Two grease drillings in a vacuum pump's aluminium housings are closed by plugs that a service engineer takes out and puts back, 2,000 plugs a year. Each drilling starts at the flat floor of a round recess, 20 mm wide and at least 6.7 mm deep at its centre, which is the datum; the surface round it slants by up to 30°. There an M8 thread goes 16 mm down, and a counterbore 12 mm wide and 1.15 mm deep holds an O-ring of 9 mm bore and 1.5 mm cord. Inside is backing vacuum, outside is air, so the seal must be tight each time, whoever tightens it. At the centre the head should not stand out of the recess, and a socket spanner must reach it.

Tightness must not depend on feel, so the plug stops metal to metal: its collar lands on the recess floor and leaves the 1.5 mm cord in 1.15 mm of depth, a squeeze of 23%. The air pushes with only about 11 N on the 12 mm seal.

Stainless 304 stands repeated use and damp air. The plug is turned and threaded from bar, and the hexagon is milled.

The collar is 17 mm across and 1.5 mm thick, which covers the counterbore with 2.5 mm to spare all round. The 13 mm hexagon above it leaves room for a socket in the 20 mm recess. The whole head is 6.5 mm high: just below the surface at the centre, while its edge stands out by up to 2.4 mm on the recess's shallow side.

The shank is 14 mm long. A 2 mm relief under the collar lets it seat fully, and a chamfered tip starts the thread.

CAD program (build123d, mm):

```python
"""Grease plug."""

from build123d import *

EDGE = 0.5                                  # chamfers
THREAD_UNDERCUT = 0.8
PLUG_AF, PLUG_HEAD, PLUG_COLLAR_R, PLUG_COLLAR_H = 13, 6.5, 8.5, 1.5
PLUG_M = 8
PLUG_L = 14
PLUG_RELIEF = 2


def turned(profile):
    with BuildPart() as solid:
        with BuildSketch(Plane.XZ):
            with BuildLine():
                Polyline(profile, close=True)
            make_face()
        revolve(axis=Axis.Z)
    return solid.part


def ring(r0, r1, z0, z1):
    return turned([(r0, z0), (r1, z0), (r1, z1), (r0, z1)])


PLUG_SHANK = [(PLUG_M / 2 - 1, -PLUG_L), (PLUG_M / 2, 1 - PLUG_L), (PLUG_M / 2, 0), (PLUG_COLLAR_R, 0)]
PLUG_CROWN = [(PLUG_AF / 2 - EDGE, PLUG_HEAD), (PLUG_COLLAR_R, PLUG_HEAD - PLUG_COLLAR_H)]
PLUG_NECK = (PLUG_M / 2 - THREAD_UNDERCUT, PLUG_COLLAR_R, -PLUG_RELIEF, 0)

with BuildPart() as plug:
    add(turned([(0, -PLUG_L), *PLUG_SHANK, *PLUG_CROWN[::-1], (0, PLUG_HEAD)]))
    add(ring(*PLUG_NECK), mode=Mode.SUBTRACT)
    with BuildSketch(Plane.XY.offset(PLUG_COLLAR_H)):
        Circle(PLUG_AF)
        RegularPolygon(PLUG_AF / 2, 6, major_radius=False, mode=Mode.SUBTRACT)
    extrude(amount=PLUG_HEAD, mode=Mode.SUBTRACT)

result = plug.part
```
